Shaft of a 1.5 kW servo motor, 8,000 a year. Positions are behind the mounting flange's face; minus is ahead of it.

1. Output: 24 h6, plain, tip at -55, 50 mm usable, with a centre hole.
2. Oil seal for a 30 mm shaft, between -2.5 and 4.5.
3. Front bearing, 30 mm bore, from 7 to 26, fixed both ways, with a 1.5 mm circlip in front.
4. Rotor core, 34 mm bore, from 31.5 to 78, shrunk on from the rear.
5. Rear bearing, 20 mm bore, from 81 to 95.
6. Brake hub, 16.97 mm bore, pressed on, from 118.5 to 131.5, with a 5 x 5 x 12 key and a 1 mm circlip behind. The brake can slip at 16 N m.
7. Encoder coupling, 7.98 mm bore, pressed on, from 134, up to 4.8 mm deep.
8. Loads: 980 N radial at the tip, 490 N axial, 21.5 N m peak, up to 3000 rpm.

Every seat is round and on one axis, so the shaft is turned from C45 bar and its seats are ground. C45 also lets the seal's track be hardened.

Diameters fall toward the rear from a collar of 38, so core, rear bearing, hub and coupling all go on from that end. The collar stops the front bearing at 26 and the core at 31.5. The core's seat is 34.04, for 0.04 of shrink. A 25 shoulder stops the rear bearing, and behind this a 19.6 neck lets it pass freely.

A cone from 28 to 29.9 ahead of the seal's track leads the lip on. The track, from -3 to 5.4, is ground to 29.9, within 0.02 either way. At the 30 of the front bearing's seat, the bearing, a press fit that comes on from the front, could score it and make the seal leak; 29.9 still suits the seal and lets the bearing pass freely. The circlip grooves are 28.6 and 16.2.

At the end of the 24 seat, 980 N on 50 mm gives 36 MPa in bending, and 21.5 N m adds 8 MPa of shear. At the front groove bending is 26 MPa before its notch effect. The keyway is 3 deep; 16 N m presses its flank with about 100 MPa.

CAD program (CadQuery, mm):

```python
"""Shaft."""

from math import radians, tan
import cadquery as cq

LEAD = 0.5  # lead-in chamfers
FRONT_BEARING, FRONT_BEARING_AT = (30, 72, 19), 7  # 6306: over 20,000 h at 2000 rpm with 980 N on the shaft's tip
LIP_AT = FRONT_BEARING_AT + FRONT_BEARING[2]
REAR_BEARING, REAR_BEARING_AT = (20, 47, 14), 81  # 6204, sliding in an H6 bore
SHAFT_D, SHAFT_OUT, SHAFT_USABLE, SHOULDER_D = 24, 55, 50, 28  # 24 h6
SEAL_TRACK_D = 29.9  # within 0.02 either way: the front bearing passes over it freely
CENTRE_HOLE_D = 5
COLLAR_D, CORE_SEAT_D, REAR_SHOULDER_D, NECK_D = 38, 34, 25, 19.6
CORE_AT = 29
CORE_L = 51.5
CORE_SHRINK = 0.04
PUTTY_DEPTH = 2.5
HUB_SEAT_D = 17
HUB_AT = 118.5
HUB_L = 13
KEY_W = 5
KEY_L = 12
KEY_DEPTH = 3
FRONT_CLIP, HUB_CLIP = (28.6, 1.5, 1.6, 35.6), (16.2, 1, 1.1, 21)  # DIN 471: groove, thickness, groove width, outside
STUB_D = 8
STUB_AT = 134
STUB_L = 4.8


def slope(height, angle):
    return height * tan(radians(angle))


def shaft_profile():
    """(r, z) from the output end to the encoder end, without the circlip grooves."""
    out, journal, rear, hub, stub = SHAFT_D / 2, FRONT_BEARING[0] / 2, REAR_BEARING[0] / 2, HUB_SEAT_D / 2, STUB_D / 2
    collar, seat, step = COLLAR_D / 2, (CORE_SEAT_D + CORE_SHRINK) / 2, SHAFT_USABLE - SHAFT_OUT
    track, track_end = SEAL_TRACK_D / 2, FRONT_BEARING_AT - FRONT_CLIP[2] / 2  # the step up to the journal falls in the circlip's groove
    seat_at, seat_end, rear_end, end = CORE_AT + PUTTY_DEPTH, CORE_AT + CORE_L - PUTTY_DEPTH, REAR_BEARING_AT + REAR_BEARING[2], STUB_AT + STUB_L
    front = [(out - LEAD, -SHAFT_OUT), (out, LEAD - SHAFT_OUT), (out, step), (SHOULDER_D / 2, step), (track, step + 2), (track, track_end), (journal, track_end), (journal, LIP_AT), (collar, LIP_AT)]
    back = [(collar, seat_at), (seat, seat_at), (seat, seat_end - 1), (seat - LEAD, seat_end), (REAR_SHOULDER_D / 2, seat_end), (REAR_SHOULDER_D / 2, REAR_BEARING_AT), (rear, REAR_BEARING_AT),
            (rear, rear_end), (NECK_D / 2, rear_end + 1), (NECK_D / 2, HUB_AT), (hub, HUB_AT), (hub, STUB_AT - LEAD), (hub - LEAD, STUB_AT), (stub, STUB_AT), (stub, end - LEAD), (stub - LEAD, end)]
    return front, back


CLIP_GROOVES = [(FRONT_CLIP[0], FRONT_BEARING_AT - FRONT_CLIP[2], FRONT_CLIP[2]), (HUB_CLIP[0], HUB_AT + HUB_L, HUB_CLIP[2])]  # diameter, start, width

front, back = shaft_profile()
centre, end = CENTRE_HOLE_D / 2, STUB_AT + STUB_L
shaft = (
    cq.Workplane("XZ")
    .polyline([(0, slope(centre, 60) - SHAFT_OUT), (centre, -SHAFT_OUT), *front, *back, (centre * 0.8, end), (0, end - slope(centre * 0.8, 60))])
    .close()
    .revolve(360, (0, 0, 0), (0, 1, 0))
)
for d, z, width in CLIP_GROOVES:
    shaft = shaft.cut(cq.Workplane("XY", origin=(0, 0, z)).circle(COLLAR_D / 2).circle(d / 2).extrude(width))
keyway = (
    cq.Workplane("YZ", origin=(HUB_SEAT_D / 2 - KEY_DEPTH, 0, HUB_AT + HUB_L / 2))
    .slot2D(KEY_L, KEY_W, 90)
    .extrude(KEY_W)
)

result = shaft.cut(keyway)
```
